First gear of a servo's reduction, fixed on the motor's shaft. Heights are from the motor's front face.

- Shaft: 2 mm steel, knurled to 2.04 mm from 3.6 to 6.6
- Drives a 68-tooth wheel, module 0.3, 20°, profile shift −0.3, at 12 mm centres and 5.67:1; its teeth lie from 4.4 to 6.4
- 17.9 mN m at stall, 13,500 rpm free
- Runs under a fixed hood of 5.2 mm bore that closes at 6.9, and enters it from below on the motor
- Greased, inside a sealed case
- 20,000 a year

The ratio and centres fix 12 teeth of module 0.3, with +0.3 shift to match the wheel. What is left to choose is the material, the length and the hold on the shaft.

The tooth force is small: 17.9 mN m / 1.8 mm = 10 N. Over the wheel's 2 mm face that bends the teeth at roughly 55 MPa, so free-cutting brass is enough. It turns and hobs quickly, and the harder steel knurl bites into it.

The bore is 2.00 mm for a press on the 2.04 mm knurl. That leaves 0.5 mm of brass below the tooth roots.

It is 3 mm long, so it overlaps the wheel by 0.8 mm below and 0.2 mm above, and small height errors do not narrow the mesh. The 4.38 mm tip diameter clears the hood by 0.4 mm. Both ends are chamfered 0.2 mm.

CAD program (CadQuery, mm):

```python
"""Motor pinion. z = 0 is its lower end, 3.6 mm above the motor's front face."""

from math import acos, cos, radians, sin, tan
import cadquery as cq

MODULE = 0.3
COUNT = 12
SHIFT = 0.3
TIP = 4.38
ANGLE = 20
BACKLASH = 0.03
GEAR_CHAMFER = 0.2
MOTOR_PINION_L = 3
MOTOR_PINION_BORE = 2


def polar(radius, angle):
    return radius * cos(angle), radius * sin(angle)


def tooth_gap(length):
    """The first involute gap that the hob cuts in a turned blank; a tooth is left on +x."""
    m, z, alpha = MODULE, COUNT, radians(ANGLE)
    base, root, tip = m * z / 2 * cos(alpha), m * (z / 2 + SHIFT - 1.25), TIP / 2 + 0.02
    thickness = m * (radians(90) + 2 * SHIFT * tan(alpha)) - BACKLASH
    start, pitch = max(base, root), radians(360 / z)
    radii = [start + (tip - start) * (k / 4) ** 1.5 for k in range(5)]
    flank = [(r, thickness / (m * z) + tan(alpha) - alpha - tan(acos(base / r)) + acos(base / r)) for r in radii]
    foot, crest = flank[0][1], flank[-1][1]
    return (
        cq.Workplane("XY")
        .moveTo(*polar(start, foot))
        .spline([polar(r, half) for r, half in flank[1:]], includeCurrent=True)
        .lineTo(*polar(tip + m, pitch / 2))
        .lineTo(*polar(tip, pitch - crest))
        .spline([polar(r, pitch - half) for r, half in flank[-2::-1]], includeCurrent=True)
        .lineTo(*polar(root, pitch - foot))
        .threePointArc(polar(root, pitch / 2), polar(root, foot))
        .close()
        .extrude(length)
    )


pinion = (
    cq.Workplane("XY")
    .circle(TIP / 2)
    .extrude(MOTOR_PINION_L)
    .edges("%CIRCLE")
    .chamfer(GEAR_CHAMFER)
    .faces(">Z")
    .workplane()
    .hole(MOTOR_PINION_BORE)
)

gap = tooth_gap(MOTOR_PINION_L)
for i in range(COUNT):
    pinion = pinion.cut(gap.rotate((0, 0, 0), (0, 0, 1), i * 360 / COUNT))

result = pinion
```
